- Carries the fixed pivot of a rocker that keeps a gripper's two jaws centred.
- Datum: underside of the gripper's steel deck, on the tool's turning axis. The jaws slide along Y.
- The deck has a window round that axis, 224 mm in X and 280 in Y. Beyond each end of it in Y lies a strip of deck 40 mm wide, with a girder on top, and then the next window.
- The pivot is an upright steel post, 30 mm in diameter and 60 long, whose lower end is 120 mm below the deck.
- Two air cylinders run along Y on either side and leave a gap 35 mm wide in X.
- Load, 128 mm below the deck: up to 3.4 kN along Y, when both cylinders work against one jaw, and 0.3 kN across.
- The load changes with each grip. Foam dust.
- Make 40 a year.

The gap of 35 mm rules out a bracket that spreads sideways, but the large force runs along Y, where there is room. So the hanger is one upright plate in that plane, 8 mm thick.

It is 360 mm long at the deck, so it spans the window and is welded to the strips over 40 mm at each end, and tapers to 80 mm at the bottom. The post stands in a slot 30.6 mm wide and 60 deep, so it can be welded along its whole length on both sides.

The small cross force bends the plate its weak way. At the level of the two 48 mm holes, 186 mm of plate remain. There 0.3 kN × 86 mm gives 26 N·m, and 26,000 / 1,980 = 13 MPa. The welded ends see more, as they are only 80 mm of plate together: 0.3 kN × 128 mm gives 38 N·m, and 38,400 / 853 = 45 MPa. S235 yields at 235, but the load changes with each grip, and it turns round when the other jaw is the one pressed, so the stress at the welds can swing by 90 MPa. The toe of a fillet weld bears a swing of about 70 for 2 million times, so 8 mm is too thin. The plate must be 12 mm thick: 38,400 / 1,920 = 20 MPa, a swing of 40.

S235 plate, laser-cut, needs no bend and no machining.

The model, in CadQuery:

```python
"""Rocker hanger, drawn lying flat: X here is the brief's Y, Y is up from the deck's underside, and Z is the brief's X, with the turning axis at Z = 4."""

import cadquery as cq

HUB_PLATE_T = 15
GIRDER_TOP = -HUB_PLATE_T - 1
DECK_T = 6
GIRDER_H = 67
DECK_UNDER = GIRDER_TOP - GIRDER_H - DECK_T
RAIL_STACK = 30
RAIL_PAD, BLOCK_PAD = (30, 6, 4), (45, 5, 3)  # strips under the rails and carriages: width, thickness, and what is left when they are milled after welding
ARM_TOP = DECK_UNDER - RAIL_PAD[2] - RAIL_STACK - BLOCK_PAD[2]
ARM_SECTION = (60, 80)
RAM_Z = ARM_TOP - ARM_SECTION[1] / 2
ROCKER_Z = RAM_Z - 59
ROCKER_PIN = (16, 16, 12, 18)
HANGER = 360
HANGER_T = 8
HANGER_POST = (30, 60)
HANGER_DROP = DECK_UNDER - ROCKER_Z - ROCKER_PIN[1]

result = (
    cq.Workplane("XY")
    .polyline([(HANGER / 2, 0), (-HANGER / 2, 0), (-HANGER / 2, -12), (-40, -HANGER_DROP), (40, -HANGER_DROP), (HANGER / 2, -12)])
    .close()
    .extrude(HANGER_T)
    .pushPoints([(0, -HANGER_DROP)])
    .rect(HANGER_POST[0] + 0.6, 2 * HANGER_POST[1])
    .cutThruAll()
    .pushPoints([(-65, -42), (65, -42)])
    .circle(24)
    .cutThruAll()
)
```
